The battery box of our pallet truck needs a top that keeps dust and dropped parts off the packs. It lifts away together with the box's front cover, to which it is fixed for good. We build 300 trucks a year, for dry halls.

Take x from the box's front face, y from the centre line and z from the floor. The front cover is 760 wide; its face ends at z 788. Its sides end under a line that climbs from there to z 839.5 at x 128, then runs level to x 135. From x 137 back, the box's own side walls stand up to z 842, with inside faces at y ±374. A rear rail closes the box from x 204, also up to z 842. Inside, the highest parts are ribs that reach z 796 from x 28 on. The top must finish flush with the walls and rail, and it carries nothing.

The lid carries no load, so 2 mm DC01 is enough. It's cut flat and bent once. A single ridge at x 128 turns the level rear part into the front slope, about 22° down to z 790 at the front face. One sheet leaves no joint on top where the two planes meet.

The front part is the full 760 mm wide and covers the edges of the cover's sides. Behind x 135 the sheet steps in to y ±373.5, because there it has to drop between the box's walls with 0.5 mm on each side. Its rear edge stops at x 203, 1 mm short of the rail. These gaps let the lid lift straight out with the cover and are too small for a dropped screw.

At the front corner of the ribs the underside is at z 799, so it clears them by 3 mm.

The model, in CadQuery:

```python
"""Battery lid."""

import math
import cadquery as cq

SIDES = (1, -1)  # left, right
WALL = 6
SKIN = 2
HEEL_HALF = 380
HEEL_DEEP = 210
HEEL_TOP = 842
SEAM_TOP_X, SEAM_GAP = 137, 2
BROW_Z = 790
RIDGE_X = 128
COVER_R = 4

slope = math.atan2(HEEL_TOP - BROW_Z, RIDGE_X)
back_x = HEEL_DEEP - WALL - 1
inner_ridge_x = RIDGE_X + SKIN * math.tan(slope / 2)

lid = (
    cq.Workplane("XZ")
    .polyline([
        (back_x, HEEL_TOP),
        (RIDGE_X, HEEL_TOP),
        (0, BROW_Z),
        (SKIN * math.sin(slope), BROW_Z - SKIN * math.cos(slope)),
        (inner_ridge_x, HEEL_TOP - SKIN),
        (back_x, HEEL_TOP - SKIN),
    ])
    .close()
    .extrude(HEEL_HALF, both=True)
)
lid = lid.edges(cq.selectors.NearestToPointSelector((RIDGE_X, 0, HEEL_TOP))).fillet(COVER_R + SKIN)
lid = lid.edges(cq.selectors.NearestToPointSelector((inner_ridge_x, 0, HEEL_TOP - SKIN))).fillet(COVER_R)

# it lies between the side walls
seam_x = SEAM_TOP_X - SEAM_GAP
notch = WALL + 0.5
notches = (
    cq.Workplane("XY", origin=(0, 0, BROW_Z))
    .pushPoints([((seam_x + HEEL_DEEP) / 2, s * (HEEL_HALF - notch / 2)) for s in SIDES])
    .rect(HEEL_DEEP - seam_x, notch)
    .extrude(HEEL_TOP - BROW_Z)
)

result = lid.cut(notches)
```
